Each end of a pool cleaner's two brushes needs a stub to turn on.

- The brush's core is a PVC tube with a hexagonal bore, 8 across flats. Its end face is our datum; outward is positive.
- Soft fin rings with hubs 19 across slide on the core and end flush with it. The stubs must keep them on.
- The stub runs in an acetal bearing with an 8.3 bore, which reaches from 1.8 to 7.6. The tunnel's wall follows at about 8.8.
- The bearing's inner face also stops the brush's end float; leave about 0.3.

The brush turns at 87 rpm in either direction, wet and gritty, and nobody greases it. In a jam on the run up to 3.2 N m acts at the fins' tips, 30 mm from the axis, before the supply cuts out. If that happens at one end, this stub takes 3.2 / 0.03 = 107 N. Assembly is by hand press. Quantity: 80,000 a year.

The stub is drawn as one small acetal moulding, which takes a press fit. But its bearing is acetal too, and without grease acetal wears far faster on acetal than on an unlike plastic. Before it is made, the stub's material must change to unfilled PBT, at the same sizes: that runs well on acetal, hardly swells in water and takes the press fit too.

A hexagonal plug, 8.08 across flats and 8 long, presses into the core. The last 2 mm taper to lead it in. The hexagon also keeps the stub turning with the brush, so wear stays in the bearing and not in the PVC.

A flange, 20 across and 1.5 thick, stops against the core, keeps the fin rings on and leaves 0.3 mm to the bearing.

The journal is 8 across and 6 long, with 0.3 mm of clearance for grit and water. About 5.2 mm of it bears, so 107 N gives 107 / (8 × 5.2) = 2.6 MPa.

A 4 mm hole cores the middle for an even wall. At the flange 107 N × 2.9 mm bends it with about 6.6 MPa, which acetal and PBT both bear easily.

The model, in CadQuery:

```python
"""Brush journal. Its flange is shut in between core and bushing"""

from math import cos, radians
import cadquery as cq

DRAFT = 1
RINGS = 11
RING_PITCH = 25.6
BRUSH_HALF = RINGS * RING_PITCH / 2
CORE_BORE = 8
JOURNAL_D = 8
BUSHING_AT = 142.6

flange = BUSHING_AT - BRUSH_HALF - 0.3
hexagon_d = (CORE_BORE + 0.08) / cos(radians(30))

journal = (
    cq.Workplane("XY")
    .circle(10)
    .extrude(flange)
    .faces(">Z")
    .workplane()
    .circle(JOURNAL_D / 2)
    .extrude(6)
    .faces(">Z")
    .edges()
    .chamfer(0.5)
)
plug = cq.Workplane("XY").polygon(6, hexagon_d).extrude(-6)
tip = cq.Workplane("XY").workplane(offset=-6).polygon(6, hexagon_d).extrude(-2, taper=12)
bore = cq.Workplane("XY").workplane(offset=flange + 6).circle(4 / 2).extrude(-(flange + 12), taper=DRAFT)

result = journal.union(plug).union(tip).cut(bore)
```
